A fibre ferrule must stay pressed against a plastic lens block on a circuit board, with about 5 N and without glue. Datum, mm: the joint between the two, with heights measured down from the block's top.

The block runs 7.7 back from the joint at its top and is 10 wide and 3.45 high. Its rear face is undercut by 15°, and its rear top edge is rounded to 0.8. The ferrule runs 4 forward, is 6.4 wide with a rim 7 wide at its front end, and has a flat end face. The rim's top lies 0.3 below the block's top. The fibres lie 1.8 below the block's top. Their ribbon, 3.1 wide, leaves the middle of the ferrule's end face. The case's roof is 1.0 above the block.

The part goes on from above after the ferrule is in place, and must not lift off or tilt the joint open. It sees 0 to 70 °C for the module's life. One per module, 200,000 modules a year.

A bent spring that spans both parts does the job without a screw. I stamp it from 0.2 mm 301 spring steel, 7 mm wide, with inside bends of 0.8 mm, four times the thickness.

Once fitted, the top lies flat on the block and takes 0.2 mm of the 1.0 mm under the roof. The two legs lean inwards by 25 degrees to a knee each. The knees bear 1.8 mm down, level with the fibres, so the force runs through the joint's middle and doesn't tilt it. At that height the undercut has brought the block's rear face in by 0.48 mm, and the rear knee snaps in under it and holds the clip down.

Below the knees the last 1.1 mm of each leg flares out and leads the clip on. Before fitting, the tips stand 11.4 mm apart, and the block's rounded edge begins 10.7 mm behind the ferrule's front, so they pass over it. A notch 3.6 mm wide splits the front leg into two fingers of 1.7 mm, one on each side of the ribbon.

The model shows the clip free, as it leaves the press tool. A clip bent to the shape in which it sits would have both knees just touching, and would press with no force. So I arch the top upwards by about 0.3 mm, and each leg leans 6 degrees further in, to 31 degrees. Fitting then springs the knees 0.4 mm apart, and at about 0.08 mm per newton that gives the 5 N. Nearly all of that spring is in the top, so the load draws the arch flat. With the 6 degrees put into the corner bends instead, the top's ends would rise by about 0.3 mm and lift the knees above the fibres.

The model, in OpenSCAD:

```openscad
/* Ferrule clip, drawn free. x runs back from midway between the knees, 1.63 behind the joint; z = 0 is the underside of the arch's middle, which fitting brings down to the block's top. */

$fn = 96;

MT_LENGTH = 4;
LENS_LENGTH = 7.7;
LENS_HEIGHT = 3.45;
LENS_AXIS = 1.65;
LENS_UNDERCUT = 15;
CLIP_T = 0.2;
CLIP_R = 0.8;
CLIP_WIDTH = 7;
CLIP_NOTCH = 3.6;
CLIP_NOTCH_DEPTH = 4;
CLIP_LEAN = 25; // as it sits
CLIP_FLARE = 1.1;
CLIP_FREE = 6; // each leg leans this much further in before fitting, for about 5 N
CLIP_ARCH = 10; // the arched length of the top, just short of the corner bends
CLIP_DROP = LENS_HEIGHT - LENS_AXIS;
CLIP_SPAN = MT_LENGTH + LENS_LENGTH - CLIP_DROP * tan(LENS_UNDERCUT) + CLIP_T / 4; // from knee to knee

knee = CLIP_SPAN / 2;
half_t = CLIP_T / 2;
skew = half_t / cos(CLIP_LEAN); // half the strip's thickness, measured along x
end_x = knee + CLIP_FLARE * sin(CLIP_LEAN);
end_z = -CLIP_DROP - CLIP_FLARE * cos(CLIP_LEAN);

inside_r = CLIP_R;
outside_r = CLIP_R + CLIP_T;

// one leg as it sits, with sharp corners, from the arch's end down its outer face and up its inner face
fitted_leg = [
    [CLIP_ARCH / 2, CLIP_T],
    [knee + (CLIP_DROP + CLIP_T) * tan(CLIP_LEAN) + skew, CLIP_T],
    [knee + skew, -CLIP_DROP],
    [end_x + half_t * cos(CLIP_LEAN), end_z + half_t * sin(CLIP_LEAN)],
    [end_x - half_t * cos(CLIP_LEAN), end_z - half_t * sin(CLIP_LEAN)],
    [knee - skew, -CLIP_DROP],
    [knee + CLIP_DROP * tan(CLIP_LEAN) - skew, 0],
    [CLIP_ARCH / 2, 0],
];
// the bend radius at each of those corners, 0 where it stays sharp
bends = [0, outside_r, inside_r, 0, 0, outside_r, inside_r, 0];

arch_r = CLIP_ARCH / 2 / (CLIP_FREE * PI / 180); // to the middle of the strip

// Where a point of the fitted leg lies once the arch has tilted the leg inwards.
function set_free(p) =
    let (along = p.x - CLIP_ARCH / 2, up = p.y - half_t + arch_r)
    [
        along * cos(CLIP_FREE) + up * sin(CLIP_FREE),
        half_t - arch_r - along * sin(CLIP_FREE) + up * cos(CLIP_FREE)
    ];

function unit(v) = v / norm(v);

// Arc of radius r that rounds the corner p between its neighbours a and b.
function bend(a, p, b, r) =
    let (
        u = unit(a - p),
        v = unit(b - p),
        half = acos(u * v) / 2,
        centre = p + unit(u + v) * r / sin(half),
        start = p + u * r / tan(half) - centre,
        from = atan2(start.y, start.x),
        turn = sign(cross(-u, v)) * (180 - 2 * half),
        steps = ceil($fn * abs(turn) / 360)
    )
    [for (i = [0:steps]) centre + r * [cos(from + turn * i / steps), sin(from + turn * i / steps)]];

// Points of the arch between its ends, from one angle off the vertical to its opposite.
function arch(r, from, steps = 24) = [
    for (i = [1:steps - 1])
        let (a = from * (1 - 2 * i / steps))
        [r * sin(a), half_t - arch_r + r * cos(a)]
];

sharp_leg = [for (p = fitted_leg) set_free(p)];
leg = [
    for (i = [0:len(sharp_leg) - 1])
        each bends[i] == 0
            ? [sharp_leg[i]]
            : bend(sharp_leg[i - 1], sharp_leg[i], sharp_leg[i + 1], bends[i])
];
front_leg = [for (i = [len(leg) - 1:-1:0]) [-leg[i].x, leg[i].y]];

module clip() {
    rotate([90, 0, 0])
        linear_extrude(height = CLIP_WIDTH, center = true)
            polygon(concat(
                leg,
                arch(arch_r - half_t, CLIP_FREE),
                front_leg,
                arch(arch_r + half_t, -CLIP_FREE)
            ));
}

// two fingers straddle the ribbon
module notch(r = 0.5) {
    translate([-CLIP_SPAN / 2, 0, 0])
        linear_extrude(height = 2 * LENS_HEIGHT, center = true)
            offset(r = r)
                square([2 * CLIP_NOTCH_DEPTH - 2 * r, CLIP_NOTCH - 2 * r], center = true);
}

difference() {
    clip();
    notch();
}
```
